- Leads hot water from a steamer's tank towards its drain tap.
- Datum: centre of the tank's outlet, at the inner face of the sump. The outlet is a 16.3 mm hole facing straight down; the pipe is welded into it.
- The tap's axis is level, 51.5 mm below the datum, and runs forward in the same upright plane.
- A silicone hose, 16 mm bore and 90 mm long, joins pipe and tap. Fitted, it lies from 106 to 196 mm in front of the datum. The tap's tail ends 173 mm in front.
- To fit the tap, the hose must first slide 45 mm further back along the pipe.
- Water at up to 100 °C with salt and food residue; pressure about 0.02 bar.
- Quantity: 2,000 yearly.

The outlet points down and the tap points forward, so the pipe is one tube with one right-angle bend and no joint to leak. It is 304, 16 × 1 mm, which welds to the sump and fits the hose's bore directly.

The bend has a 27 mm centre-line radius, about 1.7 diameters. It leaves 23.5 mm of straight below the tank. So tight a bend would flatten or wrinkle the 1 mm wall in an ordinary tube bender, so the tube is bent over a mandrel. The upright leg is bent with spare length and then cut to size.

The level leg ends 128 mm in front of the outlet. The hose laps it by 22 mm, enough for a clamp, and 45 mm of free hose remains before the tap's tail to take up misalignment.

Behind the end, 101 mm is straight. With the hose pushed back 45 mm, its rear end is still 34 mm short of the bend, so it slides freely while the tap goes in.

The part in FreeCAD (millimetres):

```python
"""Drain pipe. Z is up and the tap lies towards -Y; the origin is 193 mm straight below the datum, level with the surface that the steamer stands on."""

import FreeCAD as App
import Part
from FreeCAD import Vector

body_d = 450
floor_z = 205
fall = 6
sump_depth = 6
tap_z = 141.5
shank_l = 23
tail_grip = 10
tail_nut = 15
pipe_d = 16
pipe_wall = 1
pipe_r = 27
hose_l = 90
hose_lap = 22
tail_y = shank_l - tail_grip - body_d / 2
hose_y = tail_y + tail_nut + 1
pipe_end, sump_z = hose_y + hose_l - hose_lap, floor_z - fall - sump_depth


def bent_rod(radius):
    bend_z = tap_z + pipe_r
    drop = Part.makeCylinder(radius, sump_z - bend_z, Vector(0, 0, bend_z))
    disc = Part.Face(Part.Wire(Part.makeCircle(radius, Vector(0, 0, bend_z), Vector(0, 0, -1))))
    bend = disc.revolve(Vector(0, -pipe_r, bend_z), Vector(-1, 0, 0), 90)
    run = Part.makeCylinder(radius, -pipe_r - pipe_end, Vector(0, pipe_end, tap_z), Vector(0, 1, 0))
    return drop.multiFuse([bend, run])


pipe = bent_rod(pipe_d / 2).cut(bent_rod(pipe_d / 2 - pipe_wall))

result = pipe
Part.show(result)
```
